Under the plastic roof of a robot's outer arm we need a panel that carries the cable entry and the user's controls, and gives the roof something to screw to. Positions are from the elbow axis, forwards and sideways; heights from the panel's top face.

- Conduit fitting, M32 thread: on the axis.
- 16 mm push button: 87 forward. 15-way D-sub: 38 forward, 8.5 to the right, posts 25 apart.
- Roof screws, M4 from above: 102 forward, 28 either side; 30 back, 16 either side.
- A front bracket takes M4 screws at 53 and 67 forward, 16 to the left.
- At the rear, two M4 posts, 58.5 back and 6 either side, end 146.5 below.

The roof is flat inside to 110 forward, 30 either side at the axis and 39 at the front. A motor fills 30 mm round the axis lower down; the round flange under it reaches 44 mm from the axis, with its top 144.5 below. Loads: 30 N on the button, 10 N from the conduit. 3,000 a year.

The rear posts end 146.5 mm below the roof, and nothing else stands there to hold the panel. So the sheet brings its own leg: a strip 24 mm wide goes down 45 mm behind the axis, clear of the motor and its flange, and turns back into a 16 mm foot on the two posts. Panel, leg and foot are one piece with two bends.

2 mm DC01 is laser cut, since 3,000 a year does not repay a stamping tool, and zinc plated. The outline widens from 18.8 mm either side at the back to 36 at the front, inside the roof's flat.

The roof's screws need thread that 2 mm of sheet cannot give, so their four holes are 5.4 mm, for self-clinching M4 nuts. Such a nut wants about 6.9 mm from its middle to the sheet's edge, or the edge may bulge. That places the slanting edges beside the rear two: starting 18 mm either side they would leave only 6.3 mm, and starting at 18.8 they leave 7.0. The bracket's screws pass through plain 4.5 mm holes. The openings for fitting, button and socket are cut in the same pass.

CAD program (CadQuery, mm):

```python
"""Top panel."""

import math
import cadquery as cq

CLEAR = {3: 3.4, 4: 4.5, 5: 5.5, 6: 6.6, 8: 9, 10: 10.5}
CLINCH_HOLE = 5.4
SHEET = 2  # panels; bent on a radius of one thickness


def both_sides(*points):
    return [(x, side * y) for x, y in points for side in (1, -1)]


def slope(angle):
    return math.tan(math.radians(angle))


COVER_WALL = 2.5
ROOF_Z = 174
ROOF_SCREWS = both_sides((102, 28), (-30, 16))
PANEL_Z, LEG_FOOT_Z, LEG_FOOT = ROOF_Z - COVER_WALL, 25, 16
PANEL_LEG_X, PANEL_LEG_W, PANEL_FEET = -45, 24, both_sides((-58.5, 6))
PANEL_EDGE = [(-39, 18.8), (-28, 25.3), (0, 29), (109, 36)]  # 7 from the middles of the rear clinch nuts
SUPPORT_X = 60
SUPPORT_SCREWS = [(SUPPORT_X + i * 7, 16) for i in (1, -1)]
BUTTON_AT, BUTTON_D, USER_AT = (87, 0), 16, (38, -8.5)
FITTING_THREAD = 32
DSUB_E_POSTS, DSUB_E_CUT = 25, (20.5, 11.4)  # IEC 60807 shell E: between the posts, and length and width of the cutout
BOARD_HOLE = 3.2


def moved(points, x, y=0):
    return [(px + x, py + y) for px, py in points]


def about_x(half, radius):
    """A rounded face through these points and their mirror images."""
    points = [*[(x, -y) for x, y in half], *half[::-1]]
    return cq.Sketch().polygon([*points, points[0]]).vertices().fillet(radius).reset()


def z_section(top, drop, foot):
    """A sheet from x = top to a leg behind x = 0, down by drop and on into a foot."""
    t = SHEET
    return (
        cq.Workplane("XZ", origin=(PANEL_LEG_X, PANEL_LEG_W / 2, 0))
        .moveTo(top, 0)
        .lineTo(t, 0)
        .tangentArcPoint((-t, -2 * t), relative=False)
        .lineTo(-t, 2 * t - drop)
        .tangentArcPoint((-2 * t, t - drop), relative=False)
        .lineTo(-t - foot, t - drop)
        .lineTo(-t - foot, -drop)
        .lineTo(-2 * t, -drop)
        .tangentArcPoint((0, 2 * t - drop), relative=False)
        .lineTo(0, -2 * t)
        .tangentArcPoint((t, -t), relative=False)
        .lineTo(top, -t)
        .close()
    )


def dsub_outline(size):
    """A D of that length and width over its rounded corners, its ends leaning 10 degrees."""
    x, r = size[1] / 2, 2.5
    wide = size[0] / 2 - r + r / slope(40)
    narrow = wide - 2 * x * slope(10)
    return about_x([(-x, wide), (x, narrow)], r)


drop = PANEL_Z - LEG_FOOT_Z

dsub_cut = (
    cq.Workplane("XY", origin=(*USER_AT, 0))
    .placeSketch(dsub_outline(DSUB_E_CUT))
    .extrude(-SHEET)
)

panel = (
    cq.Workplane("XY")
    .placeSketch(about_x(PANEL_EDGE, 3))
    .extrude(-SHEET)
    .pushPoints([(0, 0)])
    .circle(FITTING_THREAD / 2 + 0.2)
    .cutBlind(-SHEET)
    .pushPoints([BUTTON_AT])
    .circle(BUTTON_D / 2 + 0.15)
    .cutBlind(-SHEET)
    .cut(dsub_cut)
    .pushPoints(SUPPORT_SCREWS)
    .circle(CLEAR[4] / 2)
    .cutBlind(-SHEET)
    .pushPoints(ROOF_SCREWS)
    .circle(CLINCH_HOLE / 2)
    .cutBlind(-SHEET)
    .pushPoints(moved(both_sides((0, DSUB_E_POSTS / 2)), *USER_AT))
    .circle(BOARD_HOLE / 2)
    .cutBlind(-SHEET)
)

foot_holes = (
    cq.Workplane("XY", origin=(0, 0, -drop))
    .pushPoints(PANEL_FEET)
    .circle(CLEAR[4] / 2)
    .extrude(SHEET)
)
leg = (
    z_section(PANEL_EDGE[0][0] - PANEL_LEG_X, drop, LEG_FOOT)
    .extrude(PANEL_LEG_W)
    .cut(foot_holes)
)

result = panel.union(leg)
```
